At each end of a linear axis, a sealing foil of stainless steel, 32 mm wide and 0.1 mm thick, has to be held down flat over its whole width, yet be easy to loosen when its slack is set. Below the foil is a seat with two M3 threads, 11 mm apart across the foil and with 4.5 mm free to either side of them along the travel; the foil has 4 mm holes there, and the screws have button heads of 5.7 mm diameter. The pull is light, the air is dusty, and two ends on 60 machines make 120 pieces a year.

Screw heads alone would grip the foil at two spots and let its edges lift, so a flat bar spreads their force. I make it 32 mm long, the foil's full width, and 8 mm wide, which stays within the 9 mm that are free.

The sheet is 1 mm stainless 304, ten times as thick as the foil, and it won't rust where dust gathers. The bar is laser-cut with its holes in one pass and needs no bending. Tumbling takes off the burr, which would otherwise cut into the foil, and the corners have a 1 mm radius.

The holes are 3.4 mm, so the screws place the bar while the foil's wider holes let it slide underneath until they are tight. Around each hole 2.3 mm of metal remains to the long edges.

CAD program (CadQuery, mm):

```python
"""X strip clamp."""

import cadquery as cq

CLAMP_L, CLAMP_T = 8, 1
STRIP = 32
CLAMP_SCREW = 5.5
CLEARANCE = {3: 3.4}

clamp = (
    cq.Workplane("XY")
    .box(CLAMP_L, STRIP, CLAMP_T, centered=(True, True, False))
    .edges("|Z")
    .fillet(1)
    .faces(">Z")
    .workplane(origin=(0, 0, CLAMP_T))
    .pushPoints([(0, -CLAMP_SCREW), (0, CLAMP_SCREW)])
    .hole(CLEARANCE[3])
)

result = clamp
```
